Housing tube of an electric crane claw. Heights are from its lower end, angles about its centre line.

- Holds a solenoid, lowered in from above. Its top plate is Ø48.8, with only about a third of its edge left round, and must rest with its underside at 96.5 mm; everything below is Ø47.5 or less.
- A clamp collar, bore 51.5 mm, slides on the outside. In play, collar and trim rings cover a 40 mm length somewhere between 11 and 66 mm.
- A cap, bore 51.7 mm, covers the top. Its flat inside is at 116 mm, with an inside corner radius of 1.8 mm.
- Three M4 screws pass through cap and wall into the solenoid at 108.8 mm, at 0°, 120° and 240°.
- The cord's oval neck, 8.3 wide × 10.3 high, drops in from above at 180°, centred at 108.8 mm.
- The coil gives off about 10 W on average. Loads: 12 N hanging; the solenoid presses down on its seat with about 40 N; the collar jerks along the tube with an estimated 250 N.
- 3,000 a year, indoors, in full view of the players.

The collar needs a smooth, round outside, and the solenoid a straight way in from above. That suits drawn 6061 tube, skimmed to Ø51.35 and anodised gold, which leaves the collar 0.15 mm of play.

- **Seat:** the bore is 48 mm, opened to 49 mm from 96.5 mm up. The step carries the plate on a rim 0.4 mm wide. Over a third of the circle that is 0.4 × π × 48.4 / 3 = 20 mm², or 2 MPa at 40 N. A wall of 1.2 mm remains at the screws.
- **Top:** the length is 115.5 mm, 0.5 mm short of the cap's inside. A 0.6 mm chamfer clears the cap's rounded corner.
- **Openings:** six upright vents, 11 × 26.5 mm, sit at 70 to 97 mm, above the collar's range in play. Three lower ones, 26 × 11 mm, are mostly covered by the collar.
- **Cord:** a notch 8.5 mm wide, open at the rim, takes the neck from above. The neck is oval, so it can't turn.

Vents, holes and notch are milled on an indexer.

The model, in CadQuery:

```python
"""Barrel."""

import math
import cadquery as cq

BARREL_L = 115.5
BARREL_D = 51.35
BARREL_BORE = 48
SEAT_D, SEAT_H = 49, 96.5  # the solenoid's upper plate stops on this shoulder
BARREL_EDGE, BREAK = 0.6, 0.3
VENT_W, VENT_L, VENT_H, VENT_COUNT = 11, 26.5, 83.5, 6
LOW_VENT_L, LOW_VENT_H, LOW_VENT_ANGLES = 26, 27, (30, 150, 270)  # under the collar and its lower ring
CAP_SCREW_ANGLES = (0, 120, 240)
CAP_SCREW_H = 108.8
CAP_CLEAR = 4.5
CORD_ANGLE, NOTCH_W = 180, 8.5
NOTCH_OVAL = 1  # the notch's round bottom is centred this far below the cord's axis, for an oval neck that can't turn


def polar(r, angle, z=0):
    return r * math.cos(math.radians(angle)), r * math.sin(math.radians(angle)), z


def facing(angle, z=0, r=0):
    """An upright workplane that looks outward at this angle; its y points up."""
    return cq.Workplane(cq.Plane(origin=polar(r, angle, z), xDir=polar(1, angle + 90), normal=polar(1, angle)))


outside, bore, seat = BARREL_D / 2, BARREL_BORE / 2, SEAT_D / 2
barrel = (
    cq.Workplane("XZ")
    .polyline([(bore + BREAK, 0), (outside - BARREL_EDGE, 0), (outside, BARREL_EDGE), (outside, BARREL_L - BARREL_EDGE), (outside - BARREL_EDGE, BARREL_L),
               (seat + BREAK, BARREL_L), (seat, BARREL_L - BREAK), (seat, SEAT_H), (bore, SEAT_H), (bore, BREAK)])
    .close()
    .revolve(360, (0, 0, 0), (0, 1, 0))
)
for k in range(VENT_COUNT):
    barrel = barrel.cut(facing(k * 360 / VENT_COUNT, VENT_H).slot2D(VENT_L, VENT_W, 90).extrude(BARREL_D))
for angle in LOW_VENT_ANGLES:
    barrel = barrel.cut(facing(angle, LOW_VENT_H, BARREL_D / 4).slot2D(LOW_VENT_L, VENT_W).extrude(BARREL_D))
for angle in CAP_SCREW_ANGLES:
    barrel = barrel.cut(facing(angle, CAP_SCREW_H).circle(CAP_CLEAR / 2).extrude(BARREL_D))
notch = (
    facing(CORD_ANGLE, CAP_SCREW_H)
    .center(0, NOTCH_W)
    .slot2D(2 * (NOTCH_W + NOTCH_OVAL) + NOTCH_W, NOTCH_W, 90)
    .extrude(BARREL_D)
)

result = barrel.cut(notch)
```
